This end wall carries the left end of a bench jig that guides a router over clamped work. Measured back from the work face and up from the bench, two cross-members meet its inner side with ports for 4.8 mm tapping screws at (35, 16), (117, 16), (35, 175.5) and (117, 169.5), and a 12 mm lock rod floats at (100, 152), ending 3.6 mm past that side. A tilting plate hangs on a 9 mm pin at (10, 178); its quadrant, 106 mm in radius, lies 3.5 to 7 mm outboard, swings 32° and is squeezed by an M6 knob 95 mm from the pin, 17° behind vertical. Users read the angle here, from a pointer on the quadrant: its tip is 110 mm from the pin, 61.5° behind vertical when the plate is upright, and moves forward with the tilt. M6 bench screws stand 15 mm outboard, 31 and 115 mm back, and 150 N can press down 140 mm in front of the work face. Yearly need: 2,500, for dry workshops.

The wall needs bosses, pockets, feet and a scale in one piece, which suits pressure die-cast A380. The plate is 7 mm deep. A recess for the quadrant leaves a 3.25 mm floor and a 0.25 mm gap, which the wall flexes to close when the knob is tightened. Elsewhere cores from inside leave a 3 mm skin, which thins to 2.6 mm under the outer part of the scale and 2.2 mm under its marks.

A thin lug reaches forward to the pivot, whose bore is reamed to 9 mm. A hexagonal pocket inside holds the knob's nut, staked in, so one hand tightens it. The rod's hole is 13.2 mm wide and blind, 4.2 mm deep, so the rod floats and stays hidden.

Taken about the front bench screw, the load pulls on the rear one with 150 × 171 / 84 = 305 N. The foot is 8 mm high and keeps a 3.2 mm floor under each nut, and its slots open outward. The underside of wall and foot is cast 1 mm low and milled flat at bench level. Cast at bench level and left with its 1.5° draft, it would rest on its inner edge and stand 0.4 mm off the bench at the screws, which would bend the foot as they tighten, and the floor would be 2.8 mm. The draft takes 0.6 mm over the foot's 24 mm, so at least 0.4 mm is left to mill. Tapping screws sit in counterbores 3.5 mm deep, outside the quadrant's sweep. The scale is cast in, with 31 one-degree marks.

The part in CadQuery (millimetres):

```python
"""Left housing. X runs back from the work face, Y up from the bench.

Z = 0 is the inner side; outboard is +Z until the last line mirrors the part, then -Z.
"""

from math import cos, radians, sin, tan
import cadquery as cq

DRAFT = 1.5
SPAN, HOUSING_T, RECESS_T = 370, 7, 3.5
FAN_PLAY = 0.25  # behind the quadrant; the wall flexes this far under the knob
HOUSING_Y, HOUSING_H = (23.5, 128), 187
TOP_PORTS, BOTTOM_PORTS = [(35, 175.5), (117, 169.5)], [(35, 16), (117, 16)]
FOOT_L, FOOT_H, BENCH_X, BENCH_Y = 24, 8, 400, (31, 115)
CAST_LOW = -1  # the underside as cast, before it is milled to bench level
PIVOT = (10, 178)
PIVOT_JOURNAL = 9
FAN_R, FAN_TOP, FAN_END, SLOT_R, KNOB_AT = 106, 164, 66, 95, 17
SCALE_R = 116
POINTER_AT = 61.5
TILT_NUT_H, NUT_POCKET, NUT_SEAT_AF, NUT_DRAFT = 5.2, 5.8, 10.2, 2  # ISO 4032 M6
LOCK_Y = 100
ROD_AT = (LOCK_Y, 152)
ROD_HOLE = 13.2


def swing(r, angle):
    return PIVOT[0] + r * cos(radians(angle - 90)), PIVOT[1] + r * sin(radians(angle - 90))


def rounded(size, radius):
    return cq.Sketch().rect(*size).vertices().fillet(radius)


def post(at, d, z, height, draft=DRAFT):
    """A drafted round boss or core."""
    return cq.Workplane("XY", origin=(*at, z)).circle(d / 2).extrude(height, taper=draft)


def fan(grow):
    radius, top, end = FAN_R + grow, FAN_TOP + grow, FAN_END + grow / 2
    return (
        cq.Workplane("XY", origin=(0, 0, HOUSING_T))
        .moveTo(*swing(radius, 0))
        .threePointArc(swing(radius, end / 2), swing(radius, end))
        .lineTo(52 + grow, top)
        .lineTo(PIVOT[0], top)
        .close()
    )


front, back = HOUSING_Y
nut_at = swing(SLOT_R, KNOB_AT)

housing = (
    cq.Workplane("XY", origin=(sum(HOUSING_Y) / 2, (HOUSING_H + CAST_LOW) / 2, 0))
    .placeSketch(rounded((back - front, HOUSING_H - CAST_LOW), 1.5))
    .extrude(HOUSING_T, taper=DRAFT)
)
pivot_lug = (
    cq.Workplane("XY", origin=((PIVOT[0] + front + 3) / 2, PIVOT[1], 0))
    .slot2D(front + 3 - PIVOT[0] + 16, 16)
    .extrude(RECESS_T - 0.4, taper=DRAFT)
)
housing = housing.union(pivot_lug)
housing = housing.cut(fan(1.5).extrude(RECESS_T - FAN_PLAY - HOUSING_T, taper=3))

cored = (
    cq.Sketch()
    .polygon([(27, 26), (44, 26), (44, 11), (108, 11), (108, 26), (124.5, 26), (124.5, 135), (113, 135), swing(112, 55),
              swing(112, 42), swing(112, 29), swing(112, 17), (27, 66), (27, 26)])
    .polygon([(44, 169), (56, 169), (85, 153), (90, 166), (108, 166), (108, 179), (124.5, 179), (124.5, 183.5),
              (44, 183.5), (44, 169)])
    .vertices()
    .fillet(1.5)
)
housing = housing.cut(cq.Workplane("XY").placeSketch(cored).extrude(HOUSING_T - 3, taper=5))

notch_start, notch_end = BENCH_Y[0] + 10, BENCH_Y[1] - 10
foot = (
    cq.Sketch()
    .polygon([(front, CAST_LOW), (notch_start, CAST_LOW), (notch_start, 3), (notch_end, 3), (notch_end, CAST_LOW),
              (back - 3, CAST_LOW), (back - 3, FOOT_H), (front, FOOT_H), (front, CAST_LOW)])
    .vertices("<X or >X or >>Y[1]")
    .fillet(1.5)
)
housing = housing.union(cq.Workplane("XY").placeSketch(foot).extrude(FOOT_L, taper=DRAFT))
housing = housing.edges(">Z").fillet(0.7)
# the underside is milled flat at bench level
housing = housing.cut(cq.Workplane("XZ").rect(300, 60).extrude(FOOT_H))

bolt_out = (BENCH_X - SPAN) / 2
for y in BENCH_Y:  # M6 bench screws, and their ISO 4032 nuts
    nut_slot = (
        cq.Workplane("XY", origin=(y, FOOT_H, FOOT_L))
        .placeSketch(rounded((11, 10), 1))
        .extrude(bolt_out - 6 - FOOT_L, taper=DRAFT)
    )
    notch = (
        cq.Sketch()
        .polygon([(y - 3.3, bolt_out - 3.3), (y + 3.3, bolt_out - 3.3), (y + 3.8, FOOT_L + 1), (y - 3.8, FOOT_L + 1),
                  (y - 3.3, bolt_out - 3.3)])
        .vertices("<Y")
        .fillet(3.2)
    )
    housing = housing.cut(nut_slot).cut(cq.Workplane("XZ").placeSketch(notch).extrude(-FOOT_H))

for at in TOP_PORTS + BOTTOM_PORTS:
    housing = housing.cut(post(at, 11.5, HOUSING_T, RECESS_T - HOUSING_T, 5))
    housing = housing.cut(post(at, 5.8, RECESS_T, -RECESS_T, 4))

housing = housing.union(post(nut_at, 18, 0, -NUT_POCKET))
housing = housing.cut(post(nut_at, 7, RECESS_T, -RECESS_T, 4))
mouth_af = NUT_SEAT_AF + 2 * NUT_POCKET * tan(radians(NUT_DRAFT))
mouth = (
    cq.Workplane("XY", origin=(*nut_at, -NUT_POCKET))
    .polygon(6, mouth_af / cos(radians(30)))
    .extrude(NUT_POCKET, taper=NUT_DRAFT)
)
housing = housing.cut(mouth)
# three lugs over the tilt nut
lugs = (
    cq.Workplane("XY", origin=(*nut_at, -NUT_POCKET))
    .polarArray(5, 90, 360, 3)
    .rect(1.2, 2)
    .extrude(NUT_POCKET - TILT_NUT_H)
)
housing = housing.union(lugs)

housing = housing.cut(post(ROD_AT, ROD_HOLE, 0, 4.2, 3))
housing = housing.cut(cq.Workplane("XY").center(*PIVOT).circle(PIVOT_JOURNAL / 2).extrude(HOUSING_T, both=True))

scale_start, scale_end = 24, FAN_END + 0.75
scale_mid = (scale_start + scale_end) / 2
scale = (
    cq.Workplane("XY", origin=(0, 0, HOUSING_T))
    .moveTo(*swing(SCALE_R, scale_start))
    .threePointArc(swing(SCALE_R, scale_mid), swing(SCALE_R, scale_end))
    .lineTo(*swing(FAN_R, scale_end))
    .threePointArc(swing(FAN_R, scale_mid), swing(FAN_R, scale_start))
    .close()
    .extrude(-0.4, taper=3)
)
housing = housing.cut(scale)
for tick in range(31):
    length = 4 if tick % 5 else 6.5
    housing = housing.cut(
        cq.Workplane("XY", origin=(*PIVOT, HOUSING_T))
        .transformed(rotate=(0, 0, POINTER_AT - tick - 90))
        .center(FAN_R + 2.5 + length / 2, 0)
        .rect(length, 0.6)
        .extrude(-0.8, taper=3)
    )

result = housing.mirror("XY")
```
